Main body of a robot vacuum's right drive wheel arm, which is also its gearbox. Datum: wheel axle; X to the pivot, Y up, Z to the gearbox cover, from 0 on the gearbox's wheel-side face; mm.
- Swings on a 4 mm pin at (75, -9.2), rocking under 0.5°.
- Spring pulls 27 N toward -X at (67.5, 32.2).
- Axle bush: 8 x 4, from Z -2.4.
- Motor at (55.12, 7.96): face Z -1.5, pilot 6.4, M3 holes 8.5 above and below, can 24.4. Its 6.28 pinion enters through the pilot seat.
- Gear pins, 2 mm: (43.06, 9.76), (28.20, 6.33), (13.85, 9.52); feet Z 1.75, 1.45, 0.95.
- Cover: seam Z 5.5; 2.3 mm screws at (36.1, 20.4), (48.1, -2.9), (-0.7, 17.7), (16.4, -5.6).
- Motor shroud: meets at Z -19; screw (61.6, -4.8).
- Tyre: 70 across, Z -1.5 to -19.5; 15 N up and sideways. Screen its upper part.
- Wheel hub: face Z -2; well 20.6 across, down to Z -6.5; in it a ring, 12.8 to 15 across, up to Z -2.2. A 12 x 3 felt washer on the axle is squeezed to 2.7 between housing and well.
- Dust, damp; 300,000 yearly.

The tyre's side load acts at the floor, 79 mm from the pin, so the pivot comes first. A 4.15 mm bore, bearing over 19.9 mm, lets the arm rock 0.15 / 19.9, or 0.43°. At 4.18 mm it would pass 0.5°, so the bore must be held to 4.17 mm at most. Three ribs, 1.3 mm outside and 1.8 mm in the middle, tie the eye to a closed skirt round the motor, 2 mm thick at its root and 1.6 mm at its end.

At this volume one PC-ABS injection moulding can hold pivot, spring lug, gear tray and wheel screen. Walls and ribs are drafted along Z, so the mould opens straight.

The motor's pilot seat is 6.45 ±0.04 mm. At its smallest, 6.41 mm, it still passes the pinion with 0.13 mm to spare. The bush seat is 7.95 mm for a press fit, and the pin seats are 1.98 mm, just enough to keep the pins upright until the cover goes on.

The screen's floor is 1.4 mm thick, stiffened by cross ribs and one taller diagonal. Tall screw bosses are cored from below to avoid thick plastic.

The part in FreeCAD (millimetres):

```python
"""Right housing."""

import math
import FreeCAD as App
import Part
from FreeCAD import Vector


def polar(start, length, angle):
    """The point that lies at a length and an angle from another."""
    return start[0] + length * math.cos(math.radians(angle)), start[1] + length * math.sin(math.radians(angle))


AXLE = (0, 0)
PIVOT = (75, -9.2)
MESH_4, MESH_3, MESH_2, MESH_1 = (0.8, 12, 30), (0.7, 12, 30), (0.5, 16, 45), (0.4, 13, 48)  # the pinion passes the motor's pilot hole
MESHES = (MESH_4, MESH_3, MESH_2, MESH_1)
MESH_ANGLES = (34.5, -12.5, 13, -8.5)  # from each shaft to the next
SHAFTS = [AXLE]
for (m, z_pinion, z_wheel), way in zip(MESHES, MESH_ANGLES):
    SHAFTS.append(polar(SHAFTS[-1], m * (z_pinion + z_wheel) / 2, way))
_, SHAFT_3, SHAFT_2, SHAFT_1, MOTOR = SHAFTS
MID_PLANE = (8.4, 12.4)
TOP_PLANE = (13.2, 15.7)
FIRST_PLANE = (4.9, 7.9)  # below the second gear's pinion
HUB_RISE, END_PLAY = 0.2, 0.15
GEAR_WEB = 1.6
PIN_POST = 4.2
PIN_SEAT = 1.98
SUNK_END = TOP_PLANE[0] + GEAR_WEB + HUB_RISE  # the cover's posts reach down into the two upper gears
PINS = [
    (SHAFT_1, 1.75, FIRST_PLANE[0] - HUB_RISE, SUNK_END),
    (SHAFT_2, 1.45, 6.4, SUNK_END),
    (SHAFT_3, 0.95, 4.2, MID_PLANE[1] + HUB_RISE),
]
WALL, SIDE_WALL, RIB, INSIDE_R = 1.6, 2.0, 1.0, 0.5
DRAFT, RIB_DRAFT, PIN_DRAFT, LEAD_IN, GRIP = 1, 0.6, 0.5, 0.3, 2.9
OUTLINE = [(0, 0, 15.2), (38.6, -8.8, -3), (49, 6, 14.5), (48, 8.6, 15.8), (10, 12.2, 13)]
SEAM = 5.5
LIP_H = 1.2
LIP_W = 1.0
LIP_INSET = 1.1
AXLE_HOLE = 4.4
SCREW_D = 2.3
SCREW_L = 8
TOP_SCREW, NOSE_SCREW, WALL_SCREW, BELLY_SCREW = (36.1, 20.4), (48.1, -2.9), (-0.7, 17.7), (16.4, -5.6)
COVER_SCREWS = [(TOP_SCREW, 15.6), (NOSE_SCREW, 15.3), (WALL_SCREW, 11.4), (BELLY_SCREW, 11.4)]
CUP_WEBS = {TOP_SCREW: 90, NOSE_SCREW: -95, BELLY_SCREW: -75}  # the way from a screw's cup to the wall
CUP_D = 7.4
CUP_FLOOR = 1.4
SCREW_BOSS = 4.6
BULGED_OUTLINE = [*OUTLINE, (0.4, 23.8, -2), (*WALL_SCREW, CUP_D / 2 + 0.2), (-6.8, 17.2, -2)]  # the wall swells round one screw
PILOT, CLEARANCE = 0.8, 0.3  # pilot hole as a share of the screw; clearance hole over the screw
SEAT, SEAT_R, SKIRT_END = (56, 7.6), 18.3, -19
SEAT_BORE_R = SEAT_R - SIDE_WALL
NOSE, NOSE_AT_SEAM = (39.4, -4.4, 2.5), (40.4, -2.4, 2.5)  # the skirt runs on toward the tyre
SKIRT = [(*SEAT, SEAT_R), NOSE]
LEDGE, LEDGE_D, LEDGE_TOP = polar(SEAT, 5.2, 58), 28.4, 4.2  # a crescent step on the lug's side
BEVEL_START, BEVEL, BEVEL_L = 71.4, 40, 5
FIFTH_SCREW, FIFTH_SEAT, FIFTH_RECESS = (61.6, -4.8), 4.9, 4.4
FIFTH_D = 1.7
FIFTH_PAD = FIFTH_SEAT - 1.2
EYE_D, EYE_BORE, EYE_TOP, EYE_END = 8.2, 4.15, 1.5, -19
EYE_FLUTES, EYE_FLUTE_D, EYE_FLUTE_DEPTH = 6, 1.2, 0.15  # drafted grease flutes between its lands free the core pins
EYE_WAIST = (EYE_TOP + EYE_END) / 2
EYE_ROOTS = [(64.5, -6.9, 2), (71, 0, 2)]
EYE_RIBS, EYE_CORNER, EYE_WEB = (1.3, 1.8), 0.6, -4  # outer and middle ribs, the radius at their roots, and the floor between them
LUG, LUG_D, LUG_BORE, LUG_TOP, LUG_END = (67.5, 32.2), 4.8, 2, 0.8, -5
LUG_ROOTS = [(59.6, 23.4, 1.2), (66.2, 20.4, 1.2)]
HOOK, HOOK_D, HOOK_DIMPLE, HOOK_END = (70.7, 34.2), 3.1, 1.0, -2.2
FENDER = [(-30.9, 21, 1.2), (-5, 11, 1.2), (28.5, 22.5, 1.5), (20.6, 29.2, 3), (-19.6, 32.6, 1.5), (-20.5, 22.2, 9.9)]
FENDER_RIM, FENDER_LOW, FENDER_FLOOR, FENDER_DISH = 5.5, 5.0, 3.0, 1.4  # heights
FENDER_STEP_R = 26.3  # outside it the floor is raised clear of the tyre
FENDER_RIBS = (13.5, 9, 4.5, -0.2, -4.9, -9.6, -14.8, -20.2, -25)
STRUT, STRUT_TOP = ((-26.2, 29.2), (-3, 19.3)), 6.5
GUARD_R, GUARD_T, GUARD_ANGLES, GUARD_END = 37.6, 2, (135, 145), -8
BUSH_L = 4
BUSH_SEAT, BUSH_BOSS = 7.95, 10.8  # the bush is shut in between the seat's shoulder and a collar on the axle
LOWER_BUSH = WALL - BUSH_L
SNOUT_END, DUST_RING = -3.8, (8.3, 9.4)
MOTOR_FACE, MOTOR_PAD = -1.5, 2
PILOT_D = 6.4
PILOT_SEAT = PILOT_D + 0.05
MOTOR_HOLES = 17
MOTOR_THREAD = 3
MOTOR_SCREW_HEAD = 5.6


def lean(height, draft=DRAFT):
    """How far a drafted wall leans over a height."""
    return abs(height) * math.tan(math.radians(draft))


def belt(rounds, inset=0.0, z=0.0):
    """A taut line round a chain of rounds (x, y, radius), taken anticlockwise."""
    rounds = [(x, y, r - inset) for x, y, r in rounds]
    pairs = list(zip(rounds, rounds[1:] + rounds[:1]))
    normals = [math.degrees(math.atan2(b[1] - a[1], b[0] - a[0]) - math.acos((a[2] - b[2]) / math.dist(a[:2], b[:2]))) for a, b in pairs]
    edges = []
    for (a, b), before, after in zip(pairs, normals, normals[1:] + normals[:1]):
        sweep = (after - before) % 360 if b[2] > 0 else -((before - after) % 360)
        edges.append(Part.LineSegment(Vector(*polar(a, a[2], before), z), Vector(*polar(b, b[2], before), z)).toShape())
        edges.append(Part.Arc(*(Vector(*polar(b, b[2], before + sweep * k), z) for k in (0, 0.5, 1))).toShape())
    return Part.Wire(edges)


def belt_plate(rounds, height, inset=0.0, z=0.0):
    """A plate with upright walls inside a belt."""
    return Part.Face(belt(rounds, inset, z)).extrude(Vector(0, 0, height))


def drafted_belt(rounds, height, draft=DRAFT, inset=0.0, z=0.0):
    """A solid inside a belt that narrows over its height, or widens if the draft is negative."""
    return Part.makeLoft([belt(rounds, inset, z), belt(rounds, inset + lean(height, draft), z + height)], True, True)


def strip(start, end, width, inset=0.0, z=0.0):
    """The plan of a straight rib."""
    way = math.degrees(math.atan2(end[1] - start[1], end[0] - start[0]))
    start, end, half = polar(start, inset, way), polar(end, -inset, way), width / 2 - inset
    corners = [polar(start, half, way - 90), polar(end, half, way - 90), polar(end, half, way + 90), polar(start, half, way + 90)]
    return Part.makePolygon([Vector(*corner, z) for corner in corners + corners[:1]])


def drafted_strip(start, end, width, z, height, draft=DRAFT):
    """A straight rib that narrows over its height."""
    return Part.makeLoft([strip(start, end, width, 0, z), strip(start, end, width, lean(height, draft), z + height)], True, True)


def turned(profile, at=AXLE):
    """A profile (r, z) revolved about the upright axis at a place."""
    face = Part.Face(Part.makePolygon([Vector(r, 0, z) for r, z in profile + profile[:1]]))
    return face.revolve(Vector(0, 0, 0), Vector(0, 0, 1), 360).translated(Vector(at[0], at[1], 0))


def post(at, d, root, tip, draft=DRAFT):
    """A round boss, or the pin of a hole: d across at its tip, and wider toward its root."""
    return turned([(0, root), (d / 2 + lean(tip - root, draft), root), (d / 2, tip), (0, tip)], at)


def bore(at, d, mouth, end, draft=0.0):
    """A seat with a lead-in at its mouth, d across at its end."""
    r, inward = d / 2 + lean(end - mouth, draft), math.copysign(LEAD_IN, end - mouth)
    return turned([(0, mouth), (r + LEAD_IN, mouth), (r, mouth + inward), (d / 2, end), (0, end)], at)


def drafted_seat(at, d, mouth, end):
    """A seat for a pin or bush: drafted from its lead-in down to the parallel part that grips or bears."""
    if abs(end - mouth) < GRIP + 2 * LEAD_IN:
        return bore(at, d, mouth, end)
    inward = math.copysign(1, end - mouth)
    waist = end - inward * GRIP
    r = d / 2 + lean(waist - mouth, RIB_DRAFT)
    return turned([(0, mouth), (r + LEAD_IN, mouth), (r, mouth + inward * LEAD_IN), (d / 2, waist), (d / 2, end), (0, end)], at)


def pocket_plans(outline, eye, eye_d, z, ribs, corner, inset):
    """The outlines of the two pockets beside an eye's middle rib, at one height."""
    rounds = [(eye, eye_d / 2 + 0.1), (SEAT, SEAT_R + 0.1), (LEDGE, LEDGE_D / 2 + 0.2)]
    tools = [Part.makeCylinder(r + inset, 1, Vector(*at, z)) for at, r in rounds]
    tools.append(Part.Face(strip(SEAT, eye, ribs[1], -inset, z)).extrude(Vector(0, 0, 1)))
    slab = belt_plate(outline, 1, ribs[0] + inset, z).cut(tools)
    plans = []
    for pocket in sorted(slab.Solids, key=lambda s: s.CenterOfMass.x):
        if corner:
            pocket = pocket.makeFillet(corner - inset, [e for e in pocket.Edges if e.BoundBox.ZLength > 0.5])
        plans.append(min(pocket.Faces, key=lambda f: f.CenterOfMass.z).OuterWire)
    return plans


def brace_pockets(outline, eye, eye_d, z, height, draft=DRAFT, ribs=(RIB, RIB), corner=0.0):
    """The two pockets between the three ribs that brace an eye to the motor seat."""
    starts = pocket_plans(outline, eye, eye_d, z, ribs, corner, 0)
    ends = pocket_plans(outline, eye, eye_d, z + height, ribs, corner, lean(height, draft))
    return [Part.makeLoft([start, end], True, True) for start, end in zip(starts, ends)]


def strut_y(x):
    (x0, y0), (x1, y1) = STRUT
    return y0 + (x - x0) * (y1 - y0) / (x1 - x0)


def fender():
    """The ribbed plate that screens the wheel opening; it is part of the housing."""
    plate = drafted_belt(FENDER, FENDER_RIM)
    dish = drafted_belt(FENDER, FENDER_RIM, -RIB_DRAFT, RIB + 0.1, FENDER_DISH)
    step = turned([(FENDER_STEP_R, 0), (2 * GUARD_R, 0), (2 * GUARD_R, FENDER_FLOOR), (FENDER_STEP_R, FENDER_FLOOR)])
    plate = plate.cut(dish.cut(step))

    # The rim is lower behind the strut and ahead of the first rib
    corners = [(-40, 0), (0, 0), (0, strut_y(0)), (-40, strut_y(-40)), (-40, 0)]
    behind = Part.Face(Part.makePolygon([Vector(x, y, FENDER_LOW) for x, y in corners])).extrude(Vector(0, 0, FENDER_RIM))
    ahead = Part.makeBox(30, 40, FENDER_RIM, Vector(FENDER_RIBS[0], 0, FENDER_LOW))
    plate = plate.cut([behind, ahead])

    ribs = []
    for x in FENDER_RIBS:
        if x > FENDER_RIBS[-1]:
            ribs.append(drafted_strip((x, strut_y(x)), (x, 40), RIB + 0.25, 1, FENDER_RIM - 1, RIB_DRAFT))
        if x < STRUT[1][0]:
            ribs.append(drafted_strip((x, 0), (x, strut_y(x)), RIB + 0.22, 1, FENDER_LOW - 1, RIB_DRAFT))
    ribs = ribs[0].multiFuse(ribs[1:]).common(belt_plate(FENDER, STRUT_TOP, RIB / 2))
    plate = plate.fuse(ribs).removeSplitter()
    plate = plate.fuse(drafted_strip(*STRUT, RIB + 0.3, 1, STRUT_TOP - 1)).removeSplitter()
    plate = plate.cut(post(WALL_SCREW, CUP_D + 0.6, STRUT_TOP, SEAM))

    hollow_h = FENDER_FLOOR - FENDER_DISH
    hollow = belt_plate(FENDER, hollow_h, RIB + 0.1)
    hollow = hollow.cut([Part.makeCylinder(FENDER_STEP_R + FENDER_DISH, hollow_h), belt_plate(OUTLINE, hollow_h, -0.3)])
    plate = plate.cut(hollow)

    # Guard beside the tread
    guard = [(*polar(AXLE, GUARD_R, way), GUARD_T / 2) for way in GUARD_ANGLES]
    return plate.fuse(drafted_belt(guard, GUARD_END - FENDER_FLOOR + 1, RIB_DRAFT, 0, FENDER_FLOOR - 1)).removeSplitter()


def make_right_housing():
    motor_screws = [(MOTOR[0], MOTOR[1] + side * MOTOR_HOLES / 2) for side in (-1, 1)]
    eye_brace = [(*PIVOT, EYE_D / 2 - 0.1), EYE_ROOTS[1], EYE_ROOTS[0]]
    lug_brace = [(*LUG, LUG_D / 2 - 0.1), *LUG_ROOTS]

    # Gearbox tray, motor seat and fender
    housing = drafted_belt(BULGED_OUTLINE, SEAM, DRAFT, -lean(SEAM))
    housing = housing.fuse(Part.makeLoft([belt(SKIRT), belt([SKIRT[0], NOSE_AT_SEAM], lean(SEAM), SEAM)], True, True))
    housing = housing.fuse(post(LEDGE, LEDGE_D, 0, LEDGE_TOP)).removeSplitter()
    corners = [(BEVEL_START, SEAM), polar((BEVEL_START, SEAM), BEVEL_L, -BEVEL), (BEVEL_START + BEVEL_L, SEAM), (BEVEL_START, SEAM)]
    bevel = Part.Face(Part.makePolygon([Vector(x, -2 * SEAT_R, z) for x, z in corners]))
    housing = housing.cut(bevel.extrude(Vector(0, 4 * SEAT_R, 0)))
    housing = housing.fuse(fender()).removeSplitter()
    housing = housing.fuse(drafted_belt(SKIRT, SKIRT_END, RIB_DRAFT)).removeSplitter()

    # Pivot eye
    housing = housing.fuse(drafted_belt(eye_brace, EYE_END + 0.5, RIB_DRAFT)).removeSplitter()
    housing = housing.fuse(turned([(0, EYE_END), (EYE_D / 2 - lean(EYE_END, RIB_DRAFT), EYE_END), (EYE_D / 2, 0), (EYE_D / 2, EYE_TOP - LEAD_IN), (EYE_D / 2 - LEAD_IN, EYE_TOP), (0, EYE_TOP)], PIVOT)).removeSplitter()
    housing = housing.cut(brace_pockets(eye_brace, PIVOT, EYE_D, 0, EYE_WEB, RIB_DRAFT, EYE_RIBS, EYE_CORNER))
    under_ribs = [rib + 2 * lean(EYE_END, RIB_DRAFT) for rib in EYE_RIBS]
    under_web = brace_pockets(eye_brace, PIVOT, EYE_D, EYE_WEB - WALL, EYE_END - EYE_WEB + WALL, -RIB_DRAFT, under_ribs, EYE_CORNER)
    housing = housing.cut(under_web)
    flutes = [polar(PIVOT, (EYE_BORE - EYE_FLUTE_D) / 2 + EYE_FLUTE_DEPTH, 360 * k / EYE_FLUTES) for k in range(EYE_FLUTES)]
    for mouth in (EYE_TOP, EYE_END):
        housing = housing.cut(bore(PIVOT, EYE_BORE, mouth, EYE_WAIST))
        housing = housing.cut([post(at, EYE_FLUTE_D, mouth, EYE_WAIST, RIB_DRAFT) for at in flutes])

    # Spring lug
    housing = housing.fuse(drafted_belt(lug_brace, LUG_END)).removeSplitter()
    housing = housing.fuse(turned([(0, LUG_END), (LUG_D / 2 - lean(LUG_END), LUG_END), (LUG_D / 2, 0), (LUG_D / 2, LUG_TOP), (0, LUG_TOP)], LUG)).removeSplitter()
    hook = belt_plate([(*LUG, HOOK_D / 2), (*HOOK, HOOK_D / 2)], LUG_TOP - HOOK_END, 0, HOOK_END)
    housing = housing.fuse(hook).removeSplitter()
    housing = housing.cut(brace_pockets(lug_brace, LUG, LUG_D, 0, LUG_END + WALL))
    housing = housing.cut([post(LUG, LUG_BORE, LUG_END, LUG_TOP, PIN_DRAFT), post(HOOK, HOOK_DIMPLE, LUG_TOP, LUG_TOP - 1.5)])

    # Room for the motor and the shroud
    housing = housing.cut(drafted_belt(SKIRT, -SKIRT_END, RIB_DRAFT, SIDE_WALL - lean(SKIRT_END, RIB_DRAFT), SKIRT_END))
    shroud = post(SEAT, 2 * (SEAT_BORE_R - lean(FIFTH_PAD)), 0, FIFTH_PAD)
    shroud = shroud.cut(drafted_belt(OUTLINE, -FIFTH_PAD, DRAFT, LIP_INSET + LIP_W - WALL, FIFTH_PAD))
    x = MOTOR[0] - 1.5
    corners = [(x, 0), (x + 2 * SEAT_R, 0), (x + 2 * SEAT_R, SEAM), (x + lean(SEAM), SEAM), (x, 0)]
    side = Part.Face(Part.makePolygon([Vector(x, -2 * SEAT_R, z) for x, z in corners]))
    housing = housing.cut(shroud.common(side.extrude(Vector(0, 4 * SEAT_R, 0))))

    # Room for the gears, and the dust lip, which stops short of the screw that stands in the wall
    lip = drafted_belt(OUTLINE, LIP_H, DRAFT, LIP_INSET, SEAM)
    lip = lip.cut(post(WALL_SCREW, CUP_D + 2 * 0.3, SEAM + LIP_H, SEAM))
    housing = housing.fuse(lip).removeSplitter()
    housing = housing.cut(drafted_belt(OUTLINE, LIP_H, -DRAFT, LIP_INSET + LIP_W, SEAM))
    well = drafted_belt(OUTLINE, WALL - SEAM, DRAFT, LIP_INSET + LIP_W, SEAM)
    well = well.makeFillet(INSIDE_R, [e for e in well.Edges if e.CenterOfMass.z < WALL + 0.01])
    housing = housing.cut(well)

    # Motor pad: pilot, and two M3 screws in a well
    housing = housing.fuse(drafted_belt([(*at, (MOTOR_SCREW_HEAD + 3.2) / 2) for at in motor_screws], MOTOR_FACE)).removeSplitter()
    pad_top = MOTOR_FACE + MOTOR_PAD
    well_h = WALL + INSIDE_R - MOTOR_FACE - MOTOR_PAD + 0.1
    housing = housing.cut(drafted_belt([(*at, (MOTOR_SCREW_HEAD + 0.3) / 2) for at in motor_screws], well_h, -DRAFT, 0, pad_top))
    housing = housing.cut(post(MOTOR, PILOT_D + 2 * 0.6, pad_top + well_h, pad_top))
    housing = housing.cut(bore(MOTOR, PILOT_SEAT, MOTOR_FACE, WALL))
    housing = housing.cut([post(at, MOTOR_THREAD + 0.4, MOTOR_FACE, WALL, 0) for at in motor_screws])

    # Seat of the lower bush, and the dust ring that reaches into the hub
    housing = housing.fuse(post(AXLE, BUSH_BOSS, 0, SNOUT_END)).removeSplitter()
    inner, outer = DUST_RING
    housing = housing.fuse(turned([(inner - lean(SNOUT_END), 0), (inner, SNOUT_END), (outer, SNOUT_END), (outer + lean(SNOUT_END), 0)])).removeSplitter()
    housing = housing.cut([drafted_seat(AXLE, BUSH_SEAT, WALL, LOWER_BUSH), post(AXLE, AXLE_HOLE, LOWER_BUSH, SNOUT_END, 0)])

    # Posts for the gear pins
    for at, foot, low, _ in PINS:
        housing = housing.fuse(post(at, PIN_POST, WALL, low - END_PLAY)).removeSplitter()
        housing = housing.cut(drafted_seat(at, PIN_SEAT, low - END_PLAY, foot))

    # Bosses for the cover screws, cored from below where they are tall
    housing = housing.fuse(drafted_strip(TOP_SCREW, polar(TOP_SCREW, 3.4, CUP_WEBS[TOP_SCREW]), SCREW_BOSS - 1, WALL, SEAM - WALL)).removeSplitter()
    for at, seat in COVER_SCREWS:
        floor = seat - SCREW_L - 0.8
        housing = housing.fuse(post(at, SCREW_BOSS, WALL, seat - CUP_FLOOR, RIB_DRAFT)).removeSplitter()
        housing = housing.cut(bore(at, PILOT * SCREW_D - 0.1, seat - CUP_FLOOR, floor, PIN_DRAFT))
        if floor > 2 * WALL:
            housing = housing.cut(post(at, PILOT * SCREW_D, 0, floor - WALL))
    housing = housing.cut([post(FIFTH_SCREW, FIFTH_RECESS, SEAM, FIFTH_SEAT), post(FIFTH_SCREW, FIFTH_D + CLEARANCE, SEAM, FIFTH_PAD, 0)])
    return housing.removeSplitter()


result = make_right_housing()
Part.show(result)
```
